The needle opens and shuts a glue valve. Datum: its axis, z 0 at the underside of the valve's air body.

Above, it screws into a piston: M3, 5 deep, mouth at z 20. It slides in a 3.05 guide from z 4.1 to 8, and through two O-rings for a 3 mm stem, one against air and one against glue. Below, it shuts a 1.5 mm bore whose edge lies at z -8. A spring presses it down with 24 N. Air lifts it 1 mm, up to several times a second. The glue then leaves through a 0.8 mm tip, which should stay the narrowest place. Shut means no drip. Glue and solvent touch it all day. 200 a year.

A drip-free seat needs the point to run true with the stem. So the needle is turned from 303 stainless, which stands glue and solvent, and then stem and point are ground in one set-up. The ground 3 mm stem also spares the O-rings. The point is finally lapped into its seat.

The point is a 60 degree cone with a 0.6 mm flat at its end. It meets the bore's edge as a thin ring, so 24 N is enough to seal. At 1 mm lift the gap square to the cone is 0.5 mm, which opens about 1.7 mm². The 0.8 mm tip has 0.5 mm², so the tip still meters the glue.

From the point at z -8.8 to the end of its M3 thread at z 25, the needle is 33.8 mm long. Thread and stem share the 3 mm diameter, so there is no shoulder, and the O-rings slide on over the point.

CAD program (CadQuery, mm):

```python
"""Valve needle. Its 60 degree point is ground, and lapped into the seat; its top screws into the piston, M3."""

import math
import cadquery as cq

PISTON_Z = 20
NEEDLE_D = 3
SEAT_BORE = 1.5
SEAT_TOP = -8

stock = 0

radius, slope = NEEDLE_D / 2, math.tan(math.radians(30))
tip, top = SEAT_TOP - (SEAT_BORE / 2 - 0.3) / slope - stock, PISTON_Z + 5

needle = (
    cq.Workplane("XZ")
    .polyline([(0, tip), (0.3, tip), (radius, tip + (radius - 0.3) / slope), (radius, top - 0.4), (radius - 0.4, top), (0, top)])
    .close()
    .revolve(360, (0, 0, 0), (0, 1, 0))
)

result = needle
```
